The stick of a toy-sized hydraulic excavator has two side plates with a web between them. The web widens at the far end to become the bucket's roof. This is the side plate.

Positions run along one straight line from the stick's pivot, positive towards the bucket.

- Pivot pin 2.0 mm at 0 and cylinder pin 2.0 mm at −30, both free to turn.
- The 3 mm web lies on the line, edge on to this plate. It has tongues 10 × 3 mm centred at 22.5 and 58.
- From 71 onwards the web is wider than the stick and passes through the plane of this plate.
- The bucket's back begins near 90. End before 88.
- Worst load per plate: 18 N square to the tail at −30, resisted at the bucket's teeth, 105 mm from the pivot: 91 mm along the line and 53 mm below it.
- Goes together without glue, by pupils.
- 40,000 a year.

A lever with a pivot, a tail and a firm hold on the web is what this has to be. I laser-cut it from 3 mm birch plywood, face grain along the stick, 12 mm deep.

The pivot section carries 18 N × 30 mm = 540 N mm. Less its 2.2 mm hole it has 72 mm³, so it sees 7.5 MPa. The tail runs 6 mm past the cylinder pin and has R3 corners.

Two slots, 9.9 × 2.9 mm, grip the web's tongues. Where the web becomes too wide to stay between the plates, the end is forked: a 3.1 mm gap from 71 to 83 mm slides over the roof and supports it above and below. Each prong is 4.45 mm deep, the slimmest section of the plate, and the most stressed. The teeth push back with 540 / 105 = 5.14 N, of which 5.14 × 91 / 105 = 4.45 N is square to the line, so 540 − 4.45 × 71 = 224 N mm is left at the fork's root. At worst one prong takes it all: with 3 × 4.45² / 6 = 9.9 mm³ it sees 23 MPa, three times the pivot's stress. Birch plywood with its face grain along the stick bears about 40 MPa, so it holds; poplar has too little to spare. The fork's mouth has 0.5 mm chamfers to lead it on, and the prongs' outer corners are R1.5.

The part in build123d (millimetres):

```python
"""Stick plate."""

from build123d import *

SHEET = 3  # as each batch measures: the widths of mortises and fork follow it; pin holes and the kerf offset don't
GRIP = 0.1  # a mortise is this much smaller than its tenon, both ways
MORTISE_W = SHEET - GRIP
FORK_W = SHEET + 0.1  # slides over the bucket's roof
TENON_LEAD_IN = 0.5
WIDE_TENON = 10
CORNER_R = 3
PIN_HOLE = 2.2
LINK_END = 6  # beyond the cylinder pin's hole
STICK_W = 12
STICK_TAIL = 30
STICK_TIP = 83
PRONG_R = 1.5
WEB_TENONS_AT = (22.5, 58)
ROOF_START = 71  # where the web widens


def corners_near(sketch, *points):
    return [sketch.vertices().sort_by_distance(Vector(p))[0] for p in points]


def cut_mortise(tenon, rotation=0):
    Rectangle(tenon - GRIP, MORTISE_W, rotation, mode=Mode.SUBTRACT)


def cut_pin_hole():
    Circle(PIN_HOLE / 2, mode=Mode.SUBTRACT)


def add_span(start, end, width):
    with Locations(((start + end) / 2, 0)):
        Rectangle(end - start, width)


with BuildPart() as plate:
    with BuildSketch() as outline:
        add_span(-STICK_TAIL - LINK_END, STICK_TIP, STICK_W)
        fillet(outline.vertices().group_by(Axis.X)[0], CORNER_R)
        fillet(outline.vertices().group_by(Axis.X)[-1], PRONG_R)
        # The fork straddles the bucket's roof
        with Locations((ROOF_START, 0)):
            Rectangle(STICK_TIP - ROOF_START, FORK_W, align=(Align.MIN, Align.CENTER), mode=Mode.SUBTRACT)
        chamfer(corners_near(outline, (STICK_TIP, FORK_W / 2), (STICK_TIP, -FORK_W / 2)), TENON_LEAD_IN)
        with Locations(*[(x, 0) for x in WEB_TENONS_AT]):
            cut_mortise(WIDE_TENON)
        with Locations((0, 0), (-STICK_TAIL, 0)):
            cut_pin_hole()
    extrude(amount=SHEET)

result = plate.part
```
